- One of four blocks from which a drone's cargo pod hangs under a tray.
- Above: a 4 mm aluminium tray. Datum: its underside, at the block's centre. M3 x 12 screws come down through it at x ±6, y ±6.
- Below: a fork on the pod with a 6.2 mm slot and an M5 bolt along y, 38 mm under the datum. The slot's floor is 47 mm down and the fork's top 31 mm down; the fork is 14 mm wide along x.
- Load: about 70 N in level flight at the front blocks, and some 200 N at full lift. Side forces along x act at the bolt.
- Every gram is carried in flight.
- 80 a year.

A side force at the bolt tries to tip the block about the end of its top face. I make that face 64 mm long in x, so the screws work on levers of 26 and 38 mm about that end.

The block is milled from 6061-T6, 64 x 20 x 28 mm, and ends 3 mm above the fork. Below it an eye of 14 x 6 mm enters the slot with 0.2 mm of play and stops 3 mm above its floor. Under the 5.3 mm bolt hole 3.35 mm of metal remains: 200 N over two such sections is 5 MPa.

Two pockets, 20 x 16 mm and 24 mm deep, are milled from the top. They take out about 39 g and leave 2 mm walls. The solid 20 mm between them holds four M3 threads, 9 mm deep; the screws use 8.

The part in FreeCAD (millimetres):

```python
"""Hanger block."""

from math import radians, tan

import FreeCAD as App
import Part
from FreeCAD import Vector

M5_CLEAR = 5.3
TRAY_T = 4
TRAY_TOP = 322
HANGER_SIZE = (64, 20, 28)
HANGER_SCREWS = 12
HANGER_POCKET_X, HANGER_POCKET = 20, (20, 16, 24)
EYE_W, EYE_T, EYE_L, EYE_Z = 14, 6, 16, 280
SIGNS = (-1, 1)


def corners(x, y):
    return [(sx * x, sy * y) for sx in SIGNS for sy in SIGNS]


def rounded_block(length, width, height, radius):
    """A block with rounded upright edges, centred on Z, with its top at z = 0."""
    block = Part.makeBox(length, width, height, Vector(-length / 2, -width / 2, -height))
    upright = [e for e in block.Edges if e.BoundBox.ZLength > height / 2]
    return block.makeFillet(radius, upright)


def tapped(d, thread, drilled):
    """A blind tapped hole that runs up from z = 0, with its drilled end."""
    core = {3: 2.5, 4: 3.3}[d] / 2
    hole = Part.makeCylinder(d / 2, thread)
    drill = Part.makeCylinder(core, drilled)
    tip = Part.makeCone(core, 0, core * tan(radians(20)), Vector(0, 0, drilled))
    return hole.multiFuse([drill, tip]).removeSplitter()


HANGER_PATTERN = corners(HANGER_SCREWS / 2, HANGER_SCREWS / 2)
HANGER_TOP = TRAY_TOP - TRAY_T
HANGER_THREAD, HANGER_DRILL = 9, 11

body = rounded_block(*HANGER_SIZE, 3)
eye = Part.makeBox(EYE_W, EYE_T, EYE_L, Vector(-EYE_W / 2, -EYE_T / 2, -HANGER_SIZE[2] - EYE_L))
part = body.fuse(eye).removeSplitter()

pocket = rounded_block(*HANGER_POCKET, 4.5)
for s in SIGNS:
    part = part.cut(pocket.translated(Vector(s * HANGER_POCKET_X, 0, 0)))

screw_hole = tapped(3, HANGER_THREAD, HANGER_DRILL)
for x, y in HANGER_PATTERN:
    placement = App.Placement(Vector(x, y, 0), App.Rotation(Vector(1, 0, 0), 180))
    part = part.cut(screw_hole.transformed(placement.toMatrix()))

part = part.cut(
    Part.makeCylinder(M5_CLEAR / 2, EYE_T, Vector(0, -EYE_T / 2, EYE_Z - HANGER_TOP), Vector(0, 1, 0))
)

result = part.removeSplitter()
Part.show(result)
```
